Design the rear side of a frame set in concrete round a drain pit. Two leaves hinge on it, and they lean back on it when open.

Datum: middle of the rear outer face, at the underside. The rim is 30 mm up, the pit edge 60 mm forward, and the side walls' inner faces are 257 mm to each side. Four upright hinge plates, 5 mm thick, stand 3 mm up at 12.5 and 242.5 mm to each side. Each has a tongue reaching down to the underside, 16 to 28 mm forward. Two cover strips, 224.6 mm long and 4 mm thick, lie flush with the rim, centred 127.5 mm to each side, from the rear face forward. The leaves' side bars lean on the wall's top inner edge at 4.5 and 250.5 mm to each side.

A push on an open leaf pulls each of its plates up with 2.2 kN and presses its strip down with 4.4 kN, 4 mm forward. Both leaves may be pushed at once. Wet, outdoors; 1,000 a year.

The hinge plates pull on four spots only 5 mm wide, so this rail is S355 sheet, 3 mm thick. It is laser-cut and bent once to a 30 mm wall and a 60 mm ledge, 514 mm long. S355 wants a gentler bend than mild steel, so the inside radius is 6 mm.

Four slots, 5.4 x 12.4 mm, take the tongues with 0.2 mm all round and let them be welded from below. They start 6.8 mm beyond the bend, so bending does not pull them out of shape.

The wall's top edge has two seats, 225 mm long and 4 mm deep. The strips lie in them flush with the rim, and their load comes down almost on top of the wall. Between and outside the seats the wall keeps its full 30 mm, because the side bars lean there. The rail is galvanized with the welded frame.

The part in CadQuery (millimetres):

```python
"""Rear rail."""

import cadquery as cq

SIZE = 520
HEIGHT = 30
REAR_LEDGE = 60  # wider, as it also carries the hinge
SHEET = 3
BEND_R = 3
REAR_BEND_R = 6  # the rear rail is S355, which needs a wider bend
GAP = 4  # beside and in front of each leaf
FLAT_T = 5  # side bars, end bands and lugs
ROD_SET = 22
TENON = 12  # locates a lug in the rear ledge, and is plug-welded from below
ROOT = 0.2  # weld gap round a tenon, behind a lug and at each end of a cover
EAR_GAP = 3
COVER_T = 4
HALF = SIZE / 2
INSIDE = HALF - SHEET
LEAF_W = INSIDE - 1.5 * GAP
LEAF_X = (GAP + LEAF_W) / 2
BAND_L = LEAF_W - 2 * FLAT_T
LUG_X = (BAND_L - FLAT_T) / 2 - EAR_GAP  # from the middle of the leaf
LUG_XS = [x + side * LUG_X for x in (-LEAF_X, LEAF_X) for side in (-1, 1)]
COVER_L = 2 * (LUG_X - ROOT) - FLAT_T


def angle(length, ledge, bend_r=BEND_R):
    """A rail's bent length. Its outer face stands at y = 0."""
    bent = (
        cq.Workplane("YZ")
        .polyline([(0, 0), (ledge, 0), (ledge, SHEET), (SHEET, SHEET), (SHEET, HEIGHT), (0, HEIGHT)])
        .close()
        .extrude(length / 2, both=True)
    )
    for corner, radius in (SHEET, bend_r), (0, bend_r + SHEET):
        bent = bent.edges(cq.selectors.NearestToPointSelector((0, corner, corner))).fillet(radius)
    return bent


def mortises():
    return (
        cq.Workplane("XY")
        .pushPoints([(x, ROD_SET) for x in LUG_XS])
        .rect(FLAT_T + 2 * ROOT, TENON + 2 * ROOT)
        .extrude(SHEET)
    )


def cover_seats():
    return (
        cq.Workplane("XZ")
        .pushPoints([(-LEAF_X, HEIGHT), (LEAF_X, HEIGHT)])
        .rect(COVER_L + 2 * ROOT, 2 * COVER_T)
        .extrude(-SHEET)
    )


rail = angle(2 * INSIDE, REAR_LEDGE, REAR_BEND_R).cut(mortises()).cut(cover_seats())

result = rail
```
